An autopilot's motion sensors are upset by the shaking of four rotors. Four dampers stand between two plates and keep the shaking out.

- They carry 50 g between them.
- The rotors shake the frame at 80 to 135 Hz. The sprung mass should swing well below that.
- Plates: 1.6 mm thick, 6.8 mm apart face to face, with a round hole of 7.6 mm for each damper in both.
- Room for the dampers' ends: 3 mm under the lower plate, 2 mm over the upper one.
- The builder fits them by hand, without glue or tools, and they must hold the plates together when the craft is upside down.
- Outdoors, 0 to 40 °C.
- 20,000 a year; one slide per mould.

To swing near 30 Hz, 50 g needs about 1.7 N/mm in all, or 0.43 N/mm from each damper. A solid plug about 10 mm thick in the same silicone would be ten times as stiff and swing near 95 Hz, in the rotors' own range, where it makes the shaking worse. So the damper is a hollow ball, 11 mm across with a 0.6 mm wall, in silicone of 10 Shore A. The stiffness is an estimate and must be measured.

In 30 Shore A the same ball would give 1.2 N/mm and swing near 50 Hz, too stiff for the slowest rotors: at 80 Hz it would let through 1 / ((80/50)² - 1) = 0.64 of the shaking. 10 Shore A is about a third as stiff, and lets through 1 / ((80/30)² - 1) = 0.16. The 50 g sink only 0.3 mm on it, and upside down each cap carries just 0.12 N on its 1 mm rim.

Each end has a neck that fills the 7.6 mm hole and a 9.6 mm cap beyond it. The cap is hollow, so it folds and pulls through by hand, then springs out and holds the plate.

It is pressed between two mould halves round a bulbed core pin. The 6 mm bore must stretch over a 9.8 mm bulb when the part is stripped off, which soft silicone allows.

The part in build123d (millimetres):

```python
"""Damper."""

import functools
from build123d import *

PLATE = 1.6
DAMPER_H, DAMPER_D, DAMPER_CAP, DAMPER_CAP_T = 6.8, 11, 9.6, 1.4
DAMPER_NECK, DAMPER_BORE, DAMPER_SEAT, DAMPER_HOLLOW = 7.6, 6, 8.4, 8
DAMPER_WALL = 0.6  # in silicone of 10 Shore A, about 0.43 N/mm each: 50 g on four swing near 30 Hz


@functools.cache
def make_damper():
    """A hollow ball with a neck and a cap at each end; z = 0 is its middle."""
    neck, cap, bore, z = DAMPER_NECK / 2, DAMPER_CAP / 2, DAMPER_BORE / 2, DAMPER_H / 2
    top, seat, hollow = z + PLATE + DAMPER_CAP_T, DAMPER_SEAT / 2, (DAMPER_HOLLOW / 2, z - DAMPER_WALL)
    with BuildPart() as damper:
        with BuildSketch(Plane.XZ) as half:
            with BuildLine():
                Polyline((seat, z), (neck, z), (neck, z + PLATE), (cap, z + PLATE), (cap, top), (bore, top), (bore, z - DAMPER_WALL), hollow)
                Polyline((seat, -z), (neck, -z), (neck, -z - PLATE), (cap, -z - PLATE), (cap, -top), (bore, -top), (bore, DAMPER_WALL - z), (hollow[0], -hollow[1]))
                ThreePointArc((seat, z), (DAMPER_D / 2, 0), (seat, -z))
                ThreePointArc(hollow, (DAMPER_D / 2 - DAMPER_WALL, 0), (hollow[0], -hollow[1]))
            make_face()
            fillet([v for v in half.vertices() if abs(v.X - cap) < 1e-3], 0.6)
        revolve(axis=Axis.Z)
    return damper.part


result = make_damper()
```
